- Holds a bench instrument's mains inlet and switch on its base plate, so that the housing lifts off without them.
- Datum: on the base plate's top, at the panel's outer face and mid-width; x to the right seen from the front, y to the rear.
- Base: M3 threads at x ±20, y -10.
- Inlet, IEC 60320 C14: opening 27.5 x 31.5, centre x 11, z 22; two M3 screws 40 apart, level with its centre.
- Rocker switch: snaps into an opening 13 wide and 19.3 high, centre x -23, z 22.
- The housing comes down round the panel through a notch 79.5 wide and 46 high.
- A plug pushes or pulls with up to 50 N.
- Must carry an earth fault safely.
- 1,500 a year.

An L of galvanised sheet does the whole job with one bend, and its zinc needs no paint that would hinder earthing through the screws. The upright is 78 mm wide and 43 high, so the housing's notch passes with 0.75 mm on each side.

The foot is 15 mm deep and points inward, where two M3 screws hold it through 3.4 mm holes. The inlet's socket lies above its fuse drawer, so the plug's 50 N act 27 mm up, which makes 1,350 N·mm. Spread over the foot at its screw holes, 71 mm of 1.21 mm sheet, that is about 78 MPa. The strip between the inlet's opening and the panel's edge, 14.25 mm wide, is worked harder: one inlet screw brings it 25 N, which at the opening's lower edge, 20.75 mm below the plug, makes 519 N·mm and about 149 MPa. Galvanised sheet usually yields above 200 MPa, so the steel stays elastic.

Both openings are laser-cut with the outline, so their places don't depend on a second set-up. Beside the inlet are two 4.2 mm holes for self-clinching M3 nuts; thread cut in sheet this thin would have only two turns.

The part in build123d (millimetres):

```python
"""Rear panel. Carries inlet and switch, so that all mains wiring stays on the base."""

from build123d import *

BASE_W = 186
M3_CLEAR = 3.4
M3_CLINCH = 4.2  # hole for self-clinching nuts and standoffs
CASE_T = 1.21
CASE_BEND = 1.21
REAR_PANEL = (78, 43)
REAR_PANEL_X = 79
REAR_FOOT = 15
REAR_SCREWS = 40
INLET_X, SWITCH_X, INLET_Z = 90, 56, 22
INLET_CUT, INLET_EARS, SWITCH_CUT = (27.5, 31.5), 40, (13, 19.3)
REAR_HOLES = [(i * REAR_SCREWS / 2, 5 - REAR_FOOT) for i in (-1, 1)]
ENTRY = Plane((0, BASE_W / 2, INLET_Z), x_dir=(1, 0, 0), z_dir=(0, 1, 0))


def entry_holes():
    with BuildSketch() as holes:
        with Locations((INLET_X - REAR_PANEL_X, 0)):
            RectangleRounded(*INLET_CUT, 2)
            with GridLocations(INLET_EARS, 0, 2, 1):
                Circle(M3_CLINCH / 2)
        with Locations((SWITCH_X - REAR_PANEL_X, 0)):
            Rectangle(*SWITCH_CUT)
    return holes.sketch


holes, half = entry_holes(), CASE_T / 2
with BuildPart() as panel:
    with BuildSketch(Plane.YZ):
        with BuildLine():
            FilletPolyline((-REAR_FOOT, half), (-half, half), (-half, REAR_PANEL[1]), radius=CASE_BEND + half)
        trace(line_width=CASE_T)
    extrude(amount=REAR_PANEL[0] / 2, both=True)
    with Locations(REAR_HOLES):
        Hole(M3_CLEAR / 2)
    with BuildSketch(Plane(ENTRY.location * Pos(0, 0, -BASE_W / 2))):
        add(holes)
    extrude(amount=-CASE_T, mode=Mode.SUBTRACT)

result = panel.part
```
